- Servo's middle body, clamped between two covers; 100,000 yearly.
- Datum: plan centre, z up from lower seam; mm. Upper seam z 20.6. Passes a 41.2x21 opening.
- Top cover's rebate: 39.1x18.9, 1.0 deep. Bottom cover's lip: 38.0x17.8, 0.6 high, only between the screw posts, with 1.5 gaps at x -0.95 and 12.
- Four 2 mm screws pass at (±18.1, ±8).
- Motor 17x18: x -10.3, face z 18.8, nose 5x1.3, M1.6 holes at y ±5.5, 1.5 index hole at x -15.8.
- Motor pinion, 3.65 across, top z 22.7, meets a 15.75 wheel at x -1.1, z 21.15 to 21.95.
- Far axle: 1.5 pin, x -10.3, from z 23.7, in a turning drum, bore 8.0, roof z 25.9.
- Middle axle's bush: 3.2x1.5, x -1.1, top z 21.1.
- Bearing, bore 5, width 3: x 10.2, underside z 22.4, 270 N.
- Potentiometer beneath: face z 18.8, nose 5x0.9, shaft 3; 2x5 screw at x 2.2 through an ear, top z 14.8.
- Board's upper face: z 0.2.
- Grommet neck 5.8x3.0: +x end, centre z -1.
- Grease, -20 to 60 C.

Motor, axles and bearing must keep their distances, so one moulding in PA6-GF30 holds them all on a 1.8 mm deck.

The motor's nose sits in a 5.02 mm bore, only 0.02 mm loose, since any play there shifts the first mesh. A 1.4 mm peg enters the index hole and sets the motor's angle.

A 7 mm tower covers the motor pinion and leaves 0.5 mm to the drum. It grips the far pin above the pinion, and a cut of 8.15 mm radius about the wheel's axis opens its side to the wheel.

The bearing rides on a 4.98 mm spigot, hollow for the potentiometer's shaft. At 270 N its 5.8 mm foot bends at about 52 MPa where it meets the deck, and the spigot at about 41 at the step under the bearing.

A partition, 1.3 mm thick at the deck and 1.0 at its end, and two short ribs end at z 0.2, where the board rests. The outside narrows downward and the room upward, 0.5 degrees each, so walls grow from 1.05 mm at the lower seam to about 1.4 under the deck; a shallow panel takes 0.1 off the motor end, which leaves 0.95 at the seam. The screw passages are narrowest, 2.1 mm, where two core pins meet.

The part in FreeCAD (millimetres):

```python
"""Middle case. The solid's z = 0 is the lower seam; DECK, BOARD_Z, LEAD_Z and the levels worked out from DECK count from the underside of the bottom cover, BOTTOM_H lower."""

import math
import FreeCAD as App
import Part
from FreeCAD import Vector

CASE_L, CASE_W, CORNER_R = 40.7, 20.5, 1.0
DRAFT = 0.5
LEAN = math.tan(math.radians(DRAFT))
BOTTOM_H, MIDDLE_H = 3.7, 20.6
DECK = BOTTOM_H + MIDDLE_H  # level of the deck and of the upper seam
FOOT_L, FOOT_W = CASE_L - 2 * MIDDLE_H * LEAN, CASE_W - 2 * MIDDLE_H * LEAN  # the case at the lower seam
SEAM_BREAK = 0.15
EDGE_R = 0.3
LEAD_IN = 0.3
LIP_PLAY = 0.05
SCREW_X, SCREW_Y = 18.1, 8.0
SCREW_PITCH = 0.6
POT_SCREW_L = 5
SCREW_CLEAR, SCREW_PILOT = 2.2, 1.6
POST_R = 2.0  # round each case screw
ROOM_R, FLOOR_R = 0.7, 0.25  # inside corners, upright and along the floors
OUTPUT_X, OUTPUT_CENTRES, TRAIN_CENTRES = 10.2, 11.3, 9.2  # working centre distances of the shifted pairs
MIDDLE_X = OUTPUT_X - OUTPUT_CENTRES
FAR_X = MIDDLE_X - TRAIN_CENTRES
AXLE_D = 1.495
FAR_AXLE_L = 7
BUSH_D = 3.2
BUSH_L = 1.5
FLOAT, END_PLAY = 0.05, 0.1  # between the pieces on an axle, and under its bush in the top cover
GEAR_GAP = 0.5  # between gears that overlap in plan; end play and rock take 0.35 of it at most
AXLE_PRESS = 0.015  # of the far axle in the tower
WHEEL_2_T = 1.0
PINION_1_L = 2.8
PINION_3_L = 5.2
DRUM_H = 4.8
DRUM_TOP = 1.4
DECK_BUSH_Z = DECK + 0.5 - BUSH_L
GEAR_1_Z = DECK_BUSH_Z + BUSH_L + FLOAT
GEAR_3_Z = GEAR_1_Z + PINION_1_L + FLOAT
GEAR_2_Z = GEAR_3_Z - GEAR_GAP - WHEEL_2_T
PINION_2_Z = GEAR_2_Z + DRUM_H - DRUM_TOP
COVER_BUSH_Z = GEAR_3_Z + PINION_3_L + END_PLAY
FAR_AXLE_Z = COVER_BUSH_Z + BUSH_L - END_PLAY - FAR_AXLE_L
OUTPUT_Z = DECK + 1.8
LOWER_BEARING = (5, 9, 3)
SPIGOT_PLAY = 0.02
SKIRT = 0.8
BUSH_BOSS_D = 5.2
BUSH_PROUD = 0.1
LIP_H, LIP_T = 0.9, 0.9
PANEL_W, PANEL_DEPTH = 18.2, 0.1  # shallow panel on the motor end
MIDDLE_WALL, DECK_T = 1.4, 1.8
PARTITION_T, LEDGE_X, LEDGE_Y = 1.3, 12, 7.3
TOWER_D, TOWER_H, TOWER_ROOM_H, TOWER_BOSS_D = 7.0, 3.6, 2.4, 3.4
TOWER_BITE_R = 8.15  # room for the first wheel
SPIGOT_FOOT_D = 5.8  # under the lower bearing's inner ring
POT_BOSS_D = 4.0
MOTOR_GAP, MOTOR_NOSE_PLAY, POT_NOSE_PLAY = 0.15, 0.02, 0.05  # round the motor's can, and on the two noses; the motor's sets the first mesh
PEG_H, PEG_PLAY = 1.0, 0.1  # enters the motor's index hole, so that the motor seats one way round only
PASSAGE_D, PASSAGE_WAIST_Z = 2.1, 16  # the screws' passages are narrowest where their two core pins meet
BOTTOM_WALL = 1.05
MOTOR_D = 17
MOTOR_NOSE_D = 5.0
MOTOR_SCREW_Y = 5.5
MOTOR_SCREW_CLEAR = 1.8
INDEX_X = -5.5
INDEX_D = 1.5
POT_H = 5
POT_NOSE_D = 5.0
POT_NOSE_H = 1.2  # 0.3 more than the nose is long
POT_SHAFT_D = 3.0
POT_EAR_X = -8.0
POT_EAR_T = 1.0
BOARD_T = 0.8
BOARD_Z = 3.1
LEAD_Z = BOTTOM_H - 1.0
NECK_W, NECK_H, NECK_SQUEEZE = 5.8, 3.0, 0.35  # the closed case squeezes the neck onto the lead
NOTCH_W, NOTCH_H = NECK_W - NECK_SQUEEZE, NECK_H - NECK_SQUEEZE
SCREW_PLACES = [(sx * SCREW_X, sy * SCREW_Y) for sx in (-1, 1) for sy in (-1, 1)]
PARTITION_X = FAR_X + MOTOR_D / 2 + MOTOR_GAP + FLOAT + PARTITION_T / 2
ROOM_L, ROOM_W = FOOT_L - 2 * BOTTOM_WALL, FOOT_W - 2 * BOTTOM_WALL  # inside, at the lower seam


def joined_arcs(arcs, z):
    """Closed wire at level z through arcs (centre x, centre y, radius, start angle, end angle), joined by lines."""
    points = []
    for x, y, r, start, end in arcs:
        angles = [math.radians(a) for a in (start, (start + end) / 2, end)]
        points.append([Vector(x + r * math.cos(a), y + r * math.sin(a), z) for a in angles])
    edges = []
    for i, arc in enumerate(points):
        edges.append(Part.Arc(*arc).toShape())
        edges.append(Part.LineSegment(arc[2], points[(i + 1) % len(points)][0]).toShape())
    return Part.Wire(edges)


def rounded_outline(length, width, corner_r, z, inset=0):
    """A rectangle with round corners, drawn in by the inset."""
    x, y, r = length / 2 - corner_r, width / 2 - corner_r, corner_r - inset
    return joined_arcs([(x, y, r, 0, 90), (-x, y, r, 90, 180), (-x, -y, r, 180, 270), (x, -y, r, 270, 360)], z)


def room_outline(length, width, corner_r, z, inset=0):
    """The inside of a case piece, between the four screw posts, drawn in by the inset."""
    r, post_r = corner_r - inset, POST_R + inset
    end_x, end_y = length / 2 - corner_r, SCREW_Y - POST_R - corner_r
    side_x, side_y = SCREW_X - POST_R - corner_r, width / 2 - corner_r
    half = [
        (end_x, end_y, r, 0, 90),
        (SCREW_X, SCREW_Y, post_r, 270, 180),
        (side_x, side_y, r, 0, 90),
        (-side_x, side_y, r, 90, 180),
        (-SCREW_X, SCREW_Y, post_r, 0, -90),
        (-end_x, end_y, r, 90, 180),
    ]
    return joined_arcs(half + [(-x, -y, r, start + 180, end + 180) for x, y, r, start, end in half], z)


def rib_outline(x, y0, y1, z, inset=0):
    """A rib's rectangle from y0 to y1, drawn in by the inset."""
    x0, x1 = x - PARTITION_T / 2 + inset, x + PARTITION_T / 2 - inset
    y0, y1 = y0 + inset, y1 - inset
    return Part.makePolygon([Vector(x0, y0, z), Vector(x1, y0, z), Vector(x1, y1, z), Vector(x0, y1, z), Vector(x0, y0, z)])


def drafted(outline, sizes, z0, z1):
    """The outline extruded from level z0 to z1, narrowing by the draft angle on its way."""
    return Part.makeLoft([outline(*sizes, z, abs(z - z0) * LEAN) for z in sorted((z0, z1))], True, True)


def edges_at(shape, z):
    """The edges that lie at level z."""
    return [e for e in shape.Edges if all(abs(v.Z - z) < 1e-4 for v in e.Vertexes)]


def room(length, width, z0, z1, corner_r=ROOM_R):
    """The hollow of a case piece, open at level z0 and rounded into its floor at z1."""
    hollow = drafted(room_outline, (length, width, corner_r), z0, z1)
    return hollow.makeFillet(FLOOR_R, edges_at(hollow, z1))


under = MIDDLE_H - DECK_T
ledge_z = BOARD_Z + BOARD_T - BOTTOM_H
lip_l, lip_w = CASE_L - 2 * (SKIRT + LIP_PLAY), CASE_W - 2 * (SKIRT + LIP_PLAY)
bush_z = DECK_BUSH_Z - BOTTOM_H
axle_z = FAR_AXLE_Z - BOTTOM_H
spigot_z = OUTPUT_Z - BOTTOM_H
can_r, motor_seat, pot_seat = MOTOR_D / 2 + MOTOR_GAP, (MOTOR_NOSE_D + MOTOR_NOSE_PLAY) / 2, (POT_NOSE_D + POT_NOSE_PLAY) / 2
pot_boss_x, pot_boss_z = OUTPUT_X + POT_EAR_X, under - POT_H + POT_EAR_T

case = drafted(rounded_outline, (CASE_L, CASE_W, CORNER_R), MIDDLE_H, 0)
case = case.makeChamfer(SEAM_BREAK, edges_at(case, MIDDLE_H) + edges_at(case, 0))
panel = [(-CASE_L, 0), (PANEL_DEPTH - FOOT_L / 2, 0), (PANEL_DEPTH - CASE_L / 2, MIDDLE_H), (-CASE_L, MIDDLE_H), (-CASE_L, 0)]
panel = Part.Face(Part.makePolygon([Vector(x, -PANEL_W / 2, z) for x, z in panel]))
case = case.cut(panel.extrude(Vector(0, PANEL_W, 0)))

# lip that locates the top cover, with a pad round each screw
lip = Part.Face(rounded_outline(lip_l, lip_w, CORNER_R - EDGE_R, MIDDLE_H)).extrude(Vector(0, 0, LIP_H))
lip = lip.makeChamfer(SEAM_BREAK, edges_at(lip, MIDDLE_H + LIP_H))
case = case.fuse(lip).removeSplitter()
lip_room = Part.Face(room_outline(lip_l - 2 * LIP_T, lip_w - 2 * LIP_T, EDGE_R, MIDDLE_H))
case = case.cut(lip_room.extrude(Vector(0, 0, LIP_H)))

# room for motor, potentiometer and board
case = case.cut(room(ROOM_L, ROOM_W, 0, under))
case = case.cut(Part.makeCone(can_r + under * LEAN, can_r, under - EDGE_R, Vector(FAR_X, 0, 0)))

# peg that clocks the motor
peg = Part.makeCylinder((INDEX_D - PEG_PLAY) / 2, PEG_H, Vector(FAR_X + INDEX_X, 0, under - PEG_H))
peg = peg.makeChamfer(LEAD_IN, edges_at(peg, under - PEG_H))
case = case.fuse(peg).removeSplitter()

# partition and two ribs; the board lies against their ends
rib_end = CASE_W / 2 - MIDDLE_WALL / 2
for x, y0, y1 in ((PARTITION_X, -rib_end, rib_end), (LEDGE_X, LEDGE_Y, rib_end), (LEDGE_X, -rib_end, -LEDGE_Y)):
    case = case.fuse(drafted(rib_outline, (x, y0, y1), under, ledge_z)).removeSplitter()

# boss for the potentiometer's screw, tied to the partition
pot_boss = Vector(pot_boss_x, 0, pot_boss_z)
case = case.fuse(Part.makeCone(POT_BOSS_D / 2, POT_BOSS_D / 2 + 0.1, under - pot_boss_z, pot_boss)).removeSplitter()
case = case.fuse(Part.makeBox(pot_boss_x - PARTITION_X, 0.9, 2.8, Vector(PARTITION_X, -0.45, under - 2.8))).removeSplitter()
case = case.cut(Part.makeCylinder(SCREW_PILOT / 2, POT_SCREW_L - POT_EAR_T + 0.7, pot_boss))
case = case.cut(Part.makeCone(SCREW_CLEAR / 2, SCREW_PILOT / 2, SCREW_PITCH, pot_boss))

# tower over the motor pinion, open toward the first wheel; its top carries the far axle
tower_top = PINION_2_Z - FLOAT - BOTTOM_H
case = case.fuse(Part.makeCone(TOWER_D / 2, TOWER_D / 2 - 0.1, TOWER_H, Vector(FAR_X, 0, MIDDLE_H))).removeSplitter()
case = case.cut(Part.makeCone(TOWER_BITE_R, TOWER_BITE_R + 0.1, TOWER_H, Vector(MIDDLE_X, 0, MIDDLE_H)))
tower_boss = Part.makeCylinder(TOWER_BOSS_D / 2, PINION_2_Z - FLOAT - DECK - TOWER_ROOM_H, Vector(FAR_X, 0, MIDDLE_H + TOWER_ROOM_H))
case = case.fuse(tower_boss).removeSplitter()
case = case.cut(Part.makeCylinder(motor_seat, DECK_T, Vector(FAR_X, 0, under)))
case = case.cut(Part.makeCone(motor_seat + LEAD_IN, motor_seat, LEAD_IN, Vector(FAR_X, 0, under)))
for y in (-MOTOR_SCREW_Y, MOTOR_SCREW_Y):
    case = case.cut(Part.makeCylinder(MOTOR_SCREW_CLEAR / 2, DECK_T, Vector(FAR_X, y, under)))
case = case.cut(Part.makeCone(motor_seat, motor_seat - 0.1, TOWER_ROOM_H, Vector(FAR_X, 0, MIDDLE_H)))
case = case.cut(Part.makeCylinder((AXLE_D - AXLE_PRESS) / 2, FAR_AXLE_L, Vector(FAR_X, 0, axle_z)))
case = case.cut(Part.makeCone((AXLE_D - AXLE_PRESS) / 2, AXLE_D / 2 + LEAD_IN / 2, LEAD_IN, Vector(FAR_X, 0, tower_top - LEAD_IN)))

# seat of the middle axle's bush
bush_boss_top = bush_z + BUSH_L - BUSH_PROUD
case = case.fuse(Part.makeCylinder(BUSH_BOSS_D / 2, bush_boss_top - MIDDLE_H, Vector(MIDDLE_X, 0, MIDDLE_H))).removeSplitter()
case = case.cut(Part.makeCylinder(BUSH_D / 2, BUSH_L, Vector(MIDDLE_X, 0, bush_z)))
case = case.cut(Part.makeCone(BUSH_D / 2, BUSH_D / 2 + LEAD_IN / 2, LEAD_IN, Vector(MIDDLE_X, 0, bush_boss_top - LEAD_IN)))

# hollow spigot for the lower bearing; the potentiometer's nose is piloted under it
case = case.fuse(Part.makeCylinder(SPIGOT_FOOT_D / 2, spigot_z - MIDDLE_H, Vector(OUTPUT_X, 0, MIDDLE_H))).removeSplitter()
spigot = Part.makeCylinder((LOWER_BEARING[0] - SPIGOT_PLAY) / 2, LOWER_BEARING[2] - 0.1, Vector(OUTPUT_X, 0, spigot_z))
spigot = spigot.makeChamfer(LEAD_IN, edges_at(spigot, spigot_z + LOWER_BEARING[2] - 0.1))
case = case.fuse(spigot).removeSplitter()
pot_nose = Vector(OUTPUT_X, 0, under)
case = case.cut(Part.makeCone(POT_SHAFT_D / 2 + 0.2, POT_SHAFT_D / 2 + 0.1, spigot_z + LOWER_BEARING[2] - under, pot_nose))
case = case.cut(Part.makeCylinder(pot_seat, POT_NOSE_H - 0.2, pot_nose))
case = case.cut(Part.makeCone(pot_seat + LEAD_IN, pot_seat, LEAD_IN, pot_nose))

# passages of the case screws, and the upper part of the grommet's notch
waist, upper = PASSAGE_D / 2, MIDDLE_H + LIP_H - PASSAGE_WAIST_Z
for x, y in SCREW_PLACES:
    case = case.cut(Part.makeCone(waist + PASSAGE_WAIST_Z * LEAN, waist, PASSAGE_WAIST_Z, Vector(x, y, 0)))
    case = case.cut(Part.makeCone(waist, waist + upper * LEAN, upper, Vector(x, y, PASSAGE_WAIST_Z)))
notch_corner = Vector(FOOT_L / 2 - MIDDLE_WALL, -NOTCH_W / 2, LEAD_Z - BOTTOM_H - NOTCH_H / 2)
case = case.cut(Part.makeBox(2 * MIDDLE_WALL, NOTCH_W, NOTCH_H, notch_corner))

result = case.removeSplitter()
Part.show(result)
```
